Crates ride on the deck of a farm rover, and this rail keeps them from sliding off its front. Heights are from the deck's surface.

- It stands in two feet, 650 mm apart between centres.
- Each foot has a bore of 16.2 mm through its 20 mm height. An M5 cross screw, fore and aft, passes 10 mm above the deck.
- The upper edge must be at least 150 mm high.
- Load: 250 kg of crates leaning on it on a 10 degree slope, 425 N, taken without friction and at the worst point.
- No sharp corners, as people work beside it.
- Rain and mud.
- 20 a year.

One bent hoop does the job without a weld. Steel tube of 16 mm fits the feet directly; S355 bends well and is powder coated against rain. The lowest 20 mm of each leg are masked from the powder and greased instead, as a coat of 0.1 mm a side would take up all of the 0.2 mm play in the foot's bore.

The centreline is 158 mm above the deck, so the upper edge stands at 166 mm. Bends of 75 mm radius leave no corner to catch on and 83 mm of straight leg, of which 20 mm lie in the foot.

The 3 mm wall stands the load. With 425 N in the middle, and the top bar taken as free at its ends, the moment is 425 × 0.65 / 4 = 69 N m. On the tube's 341 mm³ that is 203 MPa, against a yield of 355. With the load over one leg, it is 425 × 138 / 341 = 172 MPa at the top of that foot.

A 5.5 mm hole across each end takes the M5 screw, so the rail can be lifted out.

The part in build123d (millimetres):

```python
"""Front rail."""

from build123d import *

CLEAR = {3: 3.4, 4: 4.5, 5: 5.5, 6: 6.6, 8: 9, 10: 11}  # clearance holes
FRAME_Z = 743
FRAME_T = 16
DECK_T = 3
DECK_Z = FRAME_Z + FRAME_T + DECK_T
RAIL_D = 16
RAIL_WALL = 3
FRONT_RAIL_Y = 325
FRONT_RAIL_Z = 920
FRONT_RAIL_R = 75
FOOT = (48, 25, 20)
ON = (Align.CENTER, Align.CENTER, Align.MIN)
CUT = Mode.SUBTRACT


def disc(d, z0, z1, at=((0, 0),), mode=Mode.ADD, plane=Plane.XY):
    with Locations(*[plane.location * Pos(x, y, min(z0, z1)) for x, y in at]):
        Cylinder(d / 2, abs(z1 - z0), align=ON, mode=mode)


def drill(d, z0, z1, at=((0, 0),), plane=Plane.XY):
    disc(d, z0, z1, at, CUT, plane)


ALONG_Y = Plane.ZX


def make_hoop(span, height, radius, d, wall=0):
    """A U of tube or rod that stands on z = 0, across x."""
    with BuildPart() as hoop:
        with BuildLine(Plane.XZ) as path:
            FilletPolyline((-span / 2, 0), (-span / 2, height), (span / 2, height), (span / 2, 0), radius=radius)
        with BuildSketch(Plane((-span / 2, 0, 0))):
            Circle(d / 2)
            if wall:
                Circle(d / 2 - wall, mode=CUT)
        sweep(path=path.wire())
    return hoop.part


FRONT_RAIL = (2 * FRONT_RAIL_Y, FRONT_RAIL_Z - DECK_Z, FRONT_RAIL_R, RAIL_D, RAIL_WALL)


def make_rail(span, *sizes):
    with BuildPart() as rail:
        add(make_hoop(span, *sizes))
        drill(CLEAR[5], -RAIL_D, RAIL_D, [(FOOT[2] / 2, e * span / 2) for e in (1, -1)], ALONG_Y)
    return rail.part


result = make_rail(*FRONT_RAIL)
```
